Turning a planer's handwheel once must turn a lead screw a quarter of a turn, through a bronze wheel with 16 teeth of normal module 2, a right-hand helix of 21.3 degrees and a pitch diameter of 34.35 mm, whose axis passes 28.2 mm from this shaft and square to it. Along the shaft from the wheel's axis, a plain 10 mm bore supports it from 17 to 27 mm on the inner side; on the outer side a ball bearing 12 x 32 x 10 mm lies from 40 to 50 mm, and the handwheel's hub, with a 12 mm bore and a 4 mm keyway, from 102 to 128 mm, with a loose collar of 12.2 mm bore filling the space between the two, while the housing's bore round the teeth is 27 mm. The hand pushes with up to 50 N, 84 mm off the axis and 220 mm out, the lead screws hold the load by themselves, and 600 are needed a year.

A quarter turn on a 16-tooth wheel means four starts. The axes leave a pitch diameter of 2 × 28.2 - 34.35 = 22 mm, and four starts of module 2 on that diameter lean 21.3 degrees, which matches the wheel. So steep a worm can be driven backwards, but the lead screws hold the load.

Worm and shaft are one piece of 42CrMo4, turned between centres. The threads are 32 mm long and 26 mm over their tips, so they pass down the 27 mm bore and the shaft goes in from outside.

A 10 mm journal carries the inner end. A 16 mm neck leads from the threads to the ball bearing and gives its inner ring a shoulder. The bearing's seat is 12.01 mm, a light press, and the rest is 11.98 mm, so that collar and handwheel slide on.

At the bearing's outer face the hand bends the shaft with 50 × 170 N·mm, or 50 MPa. The shaft stops 0.5 mm inside the hub's face, so an M5 screw and washer can clamp the wheel.

The part in CadQuery (millimetres):

```python
"""Worm."""

import math
import cadquery as cq

WORM_D = 22
WORM_STARTS = 4
WORM_L = 32
WORM_ANGLE = math.degrees(math.asin(WORM_STARTS * 2 / WORM_D))
WORM_LEAD = math.pi * WORM_D * math.tan(math.radians(WORM_ANGLE))
WORM_ROOT, WORM_TIP, WORM_FLANK = 8.5, 1.7, 21.3
WORM_BEARING, HANDWHEEL_X, HUB_L = 40, 102, 26
KEY_WIDTH, KEY_LENGTH, KEY_MIDDLE, KEY_FLOOR = 4, 16, HANDWHEEL_X + 11, 3.5
TAP_D, TAP_DEPTH, TAP_PITCH = 5, 12, 0.8


def revolved(*points):
    """Revolves (radius, z) points about the Z axis."""
    return cq.Workplane("XZ").polyline(points).close().revolve(360, (0, 0, 0), (0, 1, 0))


def worm_blank():
    edge = 0.5
    r = WORM_D / 2 + 2
    low, high = -WORM_L / 2, WORM_L / 2
    start, end = low - 10, HANDWHEEL_X + HUB_L - 0.5
    shaft = revolved(
        (0, start),
        (4.98 - edge, start),
        (4.98, start + edge),
        (4.98, low),
        (r - edge, low),
        (r, low + edge),
        (r, high - edge),
        (r - edge, high),
        (8, high),
        (8, WORM_BEARING - edge),
        (8 - edge, WORM_BEARING),
        (6.005, WORM_BEARING),
        (6.005, WORM_BEARING + 10),
        (5.99, WORM_BEARING + 10),
        (5.99, end - edge),
        (5.99 - edge, end),
        (0, end),
    )

    # Diameter and full depth of the drill
    d, depth = round(TAP_D - TAP_PITCH, 1), TAP_DEPTH + 2 * TAP_PITCH
    hole = revolved(
        (0, end + 1),
        (TAP_D / 2, end + 1),
        (TAP_D / 2, end - TAP_DEPTH),
        (d / 2, end - TAP_DEPTH),
        (d / 2, end - depth),
        (0, end - depth - 0.3 * d),
    )
    return shaft.cut(hole)


top = WORM_D / 2 + 2.3
mouth = WORM_TIP / 2 + (top - WORM_ROOT) * math.tan(math.radians(WORM_FLANK))
path = cq.Workplane(obj=cq.Wire.makeHelix(WORM_LEAD, WORM_LEAD, WORM_ROOT))
turn = (
    cq.Workplane("XZ")
    .polyline([(WORM_ROOT, -WORM_TIP / 2), (top, -mouth), (top, mouth), (WORM_ROOT, WORM_TIP / 2)])
    .close()
    .sweep(path, isFrenet=True)
)

worm = worm_blank()
for start in range(WORM_STARTS):
    groove = turn.rotate((0, 0, 0), (0, 0, 1), start * 360 / WORM_STARTS)
    for k in (-1, 0):
        worm = worm.cut(groove.translate((0, 0, k * WORM_LEAD)))

keyway = (
    cq.Workplane("YZ", origin=(KEY_FLOOR, 0, KEY_MIDDLE))
    .slot2D(KEY_LENGTH, KEY_WIDTH, 90)
    .extrude(5)
)

result = worm.cut(keyway)
```
